This is the flameproof body of a six-rotor drone. It holds battery and electronics, and joins six arms. Heights are from its lower face, in mm.

1. Floor below: spigot 267.9 x 16, 24 M6 on a 281 circle, face seal 290 x 2.
2. Lid at 242: spigot 251.9 x 16, twelve M6 on a 268 circle, face seal 280 x 2. Two jacking screws press at radius 149.5, 15 and 195 degrees from an arm.
3. Arms every 60 degrees at height 151: spigot 24.95, shoulder 45.6 across at radius 147, lock nut M24, 30 across flats, bearing at radius 131. A 3 mm dowel stands 17.5 to one side.
4. Cover panels rolled to 298 diameter, from 13 to 203.
5. Explosion 8 bar, proof 12. Each arm brings 74 N m.
6. Rain; lowest possible mass.
7. 120 a year.

Pressure and mass decide this part, so it is 7075, turned from a forged ring. That wastes less metal than solid bar.

The wall is 2.5 mm: 0.8 x 146.5 / 2.5 = 47 MPa of hoop stress at 8 bar. Metal is added only where something joins. An inner belt gives each arm a 16 mm long bore between flat seats for shoulder and nut. Between the ports the belt is scalloped back to 4 mm.

The end rings are 17 mm high, so the M6 holes stay blind and open no path for a flame. The top band grows to 314 mm. Outside the seal it is lightened by two troughs 12 mm deep, which stop short of two lands for the jacking screws. Six 3 mm holes drain the troughs under the band's overhang.

The flame-path bores are cut last, after the heavy milling, so that they stay round.

CAD program (build123d, mm):

```python
"""Drum."""

import math
from functools import cache
from build123d import *

ARM_Z = 682
ARM_ANGLES = [60 - 60 * k for k in range(6)]  # rotors 1 to 6, clockwise from the nose
LEAD_IN = 0.5
PITCH = {3: 0.5, 4: 0.7, 5: 0.8, 6: 1.0}
GLANDS = {1.5: (2, 1.15), 2: (2.7, 1.5)}  # width and depth of a face seal's groove, by its cord
FLOOR_Z = 524
FLOOR_T = 7
DRUM_Z, DRUM_H, DRUM_R = FLOOR_Z + FLOOR_T, 242, 149
BAND_R, BAND_H = 157, 18
DRUM_WALL, FOOT_RING_H = 2.5, 17
TROUGH_R = 149.5
TROUGH_W = 11
TROUGH_DEPTH = 12
DRAINS, DRAIN_D, DRAIN_R = 6, 3, 153  # let rain out of the troughs, under the band's overhang
TOP_BORE_R, FOOT_BORE_R = 126, 134  # flame paths
BELT_R, BELT_H, BACKING_R, BACKING_H = 130.5, 36, 143, 50  # thickened wall round the arm ports
SCALLOP_D, SCALLOP_AT, SCALLOP_ARC = 80, 105, (21, 39)  # lighten the belt between the ports
PORT_Z = ARM_Z - DRUM_Z
PORT_FACE = 147
PORT_D = 46
PORT_BORE = 25
PORT_SEAT = 131
BOLTS, LID_BOLT_R = 12, 134
FLOOR_SCREWS, FLOOR_BOLT_R, BOLT_DEPTH = 24, 140.5, 11.5
JACK_ANGLE, JACK_LAND = 15, 4  # two of the lid's bolts, moved to threads between their holes, lift it off lands in the trough; degrees
LID_RING = (280, 2)
FLOOR_RING = (290, 2)
DOWEL_HOLE = 3.1
DOWEL_DEPTH = 4
ROOT_DOWEL_R = 17.5
UP, DOWN = (Align.CENTER, Align.CENTER, Align.MIN), (Align.CENTER, Align.CENTER, Align.MAX)
FLIP = Rot(180, 0, 0)


def polar(r, angle):
    return r * math.cos(math.radians(angle)), r * math.sin(math.radians(angle))


def ring(r, count, start=0):
    return [polar(r, start + 360 / count * k) for k in range(count)]


def section(points, plane=Plane.XZ):
    """A closed outline; a third number rounds that corner."""
    with BuildSketch(plane) as sketch:
        Polygon(*[p[:2] for p in points], align=None)
        for u, v, *radius in points:
            if radius:
                fillet(sketch.vertices().sort_by_distance((u, v, 0))[0], radius[0])
    return sketch.sketch


def arc_slots(r, width, arcs, z=0):
    with BuildSketch(Plane.XY.offset(z)) as sketch:
        for start, end in arcs:
            SlotArc(Edge.make_circle(r, start_angle=start, end_angle=end), width)
    return sketch.sketch


def gland_radii(o_ring):
    bore, cord = o_ring
    return [(bore + cord + side * GLANDS[cord][0]) / 2 for side in (-1, 1)]


def gland(o_ring, face):
    """A face seal's groove, sunk into a plane."""
    inner, outer = gland_radii(o_ring)
    with BuildSketch(face) as sketch:
        Circle(outer)
        Circle(inner, mode=Mode.SUBTRACT)
    extrude(sketch.sketch, -GLANDS[o_ring[1]][1], mode=Mode.SUBTRACT)


def drilled(d, depth):
    Cylinder(d / 2, depth, align=DOWN, mode=Mode.SUBTRACT)


def led_in(d, depth, size=LEAD_IN):
    drilled(d, depth)
    Cone(d / 2, d / 2 + size, size, align=DOWN, mode=Mode.SUBTRACT)


def arm_port(face_d, bore, wall, dowel_r):
    """Spot face, flame-path bore and dowel hole; the dowel lies toward +y."""
    Cylinder(face_d / 2, 6, align=UP, mode=Mode.SUBTRACT)
    led_in(bore, wall + 1)
    with Locations((0, dowel_r)):
        drilled(DOWEL_HOLE, DOWEL_DEPTH)


def core_depth(d, depth):
    return depth + 1.6 * PITCH[d]


def tapped(d, depth):
    drilled(d, depth)
    drilled(d - PITCH[d], core_depth(d, depth))


def on_top(points, z):
    return Locations(*[Pos(x, y, z) for x, y in points])


def underneath(points, z=0):
    return Locations(*[Pos(x, y, z) * FLIP for x, y in points])


INNER_R = DRUM_R - DRUM_WALL
BELT_Z, BACKING_Z = [(PORT_Z - height / 2, PORT_Z + height / 2) for height in (BELT_H, BACKING_H)]
TOP_RING_Z = DRUM_H - BAND_H + 1
DRUM_OUTSIDE = [(DRUM_R - LEAD_IN, 0), (DRUM_R, LEAD_IN), (DRUM_R, DRUM_H - BAND_H, 2), (BAND_R, DRUM_H - BAND_H, 1), (BAND_R, DRUM_H - LEAD_IN), (BAND_R - LEAD_IN, DRUM_H)]
TOP_BORE = [(TOP_BORE_R + LEAD_IN, DRUM_H), (TOP_BORE_R, DRUM_H - LEAD_IN), (TOP_BORE_R, TOP_RING_Z), (INNER_R, TOP_RING_Z)]
BELT = [(INNER_R, BACKING_Z[1]), (BACKING_R, BACKING_Z[1]), (BACKING_R, BELT_Z[1]), (BELT_R, BELT_Z[1]), (BELT_R, BELT_Z[0]), (BACKING_R, BELT_Z[0]), (BACKING_R, BACKING_Z[0]), (INNER_R, BACKING_Z[0])]
FOOT_BORE = [(INNER_R, FOOT_RING_H), (FOOT_BORE_R, FOOT_RING_H), (FOOT_BORE_R, LEAD_IN), (FOOT_BORE_R + LEAD_IN, 0)]
LID_BOLTS = ring(LID_BOLT_R, BOLTS)
FLOOR_BOLTS = ring(FLOOR_BOLT_R, FLOOR_SCREWS)
TROUGH_ARCS = [(start + JACK_LAND, start + 180 - JACK_LAND) for start in (JACK_ANGLE, JACK_ANGLE + 180)]
DRAIN_HOLES = ring(DRAIN_R, DRAINS, JACK_ANGLE + 180 / DRAINS)


@cache
def make_drum():
    with BuildPart() as drum:
        revolve(section(DRUM_OUTSIDE + TOP_BORE + BELT + FOOT_BORE), Axis.Z)
        extrude(arc_slots(SCALLOP_AT, SCALLOP_D, [(a + SCALLOP_ARC[0], a + SCALLOP_ARC[1]) for a in ARM_ANGLES], BACKING_Z[0]), BACKING_H, dir=(0, 0, 1), mode=Mode.SUBTRACT)
        with Locations(*[Rot(0, 0, a) * Pos(PORT_SEAT, 0, PORT_Z) for a in ARM_ANGLES]):
            Box(10, PORT_D, BELT_H, align=(Align.MAX, Align.CENTER, Align.CENTER), mode=Mode.SUBTRACT)
        with Locations(*[Rot(0, 0, a) * Pos(PORT_FACE, 0, PORT_Z) * Rot(0, 90, 0) for a in ARM_ANGLES]):
            arm_port(PORT_D, PORT_BORE, PORT_FACE - PORT_SEAT, ROOT_DOWEL_R)
        extrude(arc_slots(TROUGH_R, TROUGH_W, TROUGH_ARCS, DRUM_H), TROUGH_DEPTH, dir=(0, 0, -1), mode=Mode.SUBTRACT)
        with on_top(DRAIN_HOLES, DRUM_H):
            drilled(DRAIN_D, BAND_H)
        gland(LID_RING, Plane.XY.offset(DRUM_H))
        gland(FLOOR_RING, Plane(FLIP))
        with on_top(LID_BOLTS, DRUM_H):
            tapped(6, BOLT_DEPTH)
        with underneath(FLOOR_BOLTS):
            tapped(6, BOLT_DEPTH)
    return drum.part


result = make_drum()
```
